Prints up to 1000 x 950 mm and 80 kg stand on a heated plate that rides up and down in a printer. Design the plate, for 150 printers a year.

From the plate's middle:

- Supports: a fixed pillar with an M5 countersunk screw at the middle. Eight stacks of disc springs, 20 mm across, at x = 0, ±450 and y = 0, ±490, each with an M5 screw, a 15 x 2 mm washer and a head 2.8 mm high.
- A magnetic mat covers the top, so nothing may stand proud.
- Four 25 mm guide shafts pass through at (±520, ±590). At the top of the travel, 40 mm buffers round them stop the plate.
- Below: a glued 1800 W heater, an M3 sensor at (-495, 222) and an M5 earth screw at (-552, 222).
- It heats from 20 to 120 °C and must stay flat for 0.2 mm layers.
- Lift screws limit the width to x = ±600, the frame the depth to y = ±638.

A plate this large has to stay flat while it grows, so it is held fast only in its middle and slides everywhere else. I take aluminium tooling plate, which comes flat and low in stress and spreads heat well. It is milled to 1150 x 1250 x 10 mm.

The farthest screws are 665 mm out, where it grows 665 x 23e-6 x 100 = 1.5 mm. Holes of 9 mm give the M5 screws 2 mm, and 19 mm pockets give their washers the same. The pockets are 5 mm deep, so washer and head, 4.8 mm together, stay below the mat.

The shaft holes are 32 mm. That leaves 3.5 mm round each shaft for 1.8 mm of growth, yet the 40 mm buffers still land on the rim.

Thickness is a compromise. At 10 mm, 5 mm remain under each pocket. The plate weighs 39 kg and needs 39 x 900 x 100 / 1800 = 1950 s to heat, without losses. At 15 mm it would take half as long again.

CAD program (build123d, mm):

```python
"""Bed plate."""

from build123d import *

CLEAR = {3: 3.4, 4: 4.5, 5: 5.5, 6: 6.6}  # clearance holes, ISO 273 medium
BED_W, BED_D, BED_T, BED_SHAFT_HOLE = 1150, 1250, 10, 32
BED_SENSOR_X = -495
PILLAR_X = 450
PILLAR_Y = 490
FLOAT_HOLE, FLOAT_POCKET, FLOAT_DEEP = 9, 19, 5  # the plate grows 1.5 at its farthest screws when hot
JUNCTION_AT = (-520, 222)
SHAFT_X = 520
LIFT_Y = 590
BED_EARTH_X = -552
XP = (1, 0, 0)
YP = (0, 1, 0)
UP = (0, 0, 1)
DOWN = (0, 0, -1)
BOTH = (-1, 1)
CUT = Mode.SUBTRACT
ON_BASE = (Align.CENTER, Align.CENTER, Align.MIN)


def at(point, way=UP, across=None):
    """The place at a point, with its z axis along way and its x axis along across."""
    return Location(Plane(origin=point, x_dir=across or (YP if way[0] else XP), z_dir=way))


def four(a, b, u=0, v=0):
    """The corners of a rectangle a by b about (u, v)."""
    return [(u + i * a / 2, v + j * b / 2) for i in BOTH for j in BOTH]


def level(points, z):
    return [(x, y, z) for x, y in points]


def boss(d, length, points=((0, 0, 0),), way=UP, mode=Mode.ADD):
    with Locations(*[at(p, way) for p in points]):
        Cylinder(d / 2, length, align=ON_BASE, mode=mode)


def drill(d, depth, points=((0, 0, 0),), way=UP):
    boss(d, depth, points, way, CUT)


def countersink(thread, depth, points, way):
    """Clearance holes for ISO 10642 screws."""
    drill(CLEAR[thread], depth, points, way)
    with Locations(*[at(p, way) for p in points]):
        Cone(1.12 * thread, thread / 2, 0.62 * thread, align=ON_BASE, mode=CUT)


def prism(sketch, axis, ends, mode=Mode.ADD):
    """Extrudes a sketch along an axis. Its coordinates are (y, z) along X, (x, z) along Y and (x, y) along Z."""
    plane, way = {"X": (Plane.YZ, XP), "Y": (Plane.XZ, YP), "Z": (Plane.XY, UP)}[axis]
    start = Pos(Vector(way) * min(ends)) * plane.location
    extrude([f.moved(start) for f in sketch.faces()], amount=abs(ends[1] - ends[0]), dir=way, mode=mode)


def oblong(w, h, r, centres=((0, 0),)):
    """Rectangles with round corners; with r half the height or width, slots."""
    with BuildSketch() as face:
        with Locations(*centres):
            if 2 * r < min(w, h):
                RectangleRounded(w, h, r)
            else:
                SlotOverall(max(w, h), min(w, h), rotation=0 if w > h else 90)
    return face.sketch


PILLARS = [(i * PILLAR_X, j * PILLAR_Y) for i in (-1, 0, 1) for j in (-1, 0, 1)]
OUTER_PILLARS = [p for p in PILLARS if any(p)]
SHAFTS = four(2 * SHAFT_X, 2 * LIFT_Y)

with BuildPart() as p:
    prism(oblong(BED_W, BED_D, 4), "Z", (0, BED_T))
    drill(BED_SHAFT_HOLE, BED_T, level(SHAFTS, 0))  # they also take the slings
    countersink(5, BED_T, [(0, 0, BED_T)], DOWN)
    drill(FLOAT_HOLE, BED_T, level(OUTER_PILLARS, 0))
    drill(FLOAT_POCKET, FLOAT_DEEP, level(OUTER_PILLARS, BED_T), DOWN)
    drill(5, BED_T, [(BED_EARTH_X, JUNCTION_AT[1], 0)])
    drill(3, BED_T, [(BED_SENSOR_X, JUNCTION_AT[1], 0)])

result = p.part
```
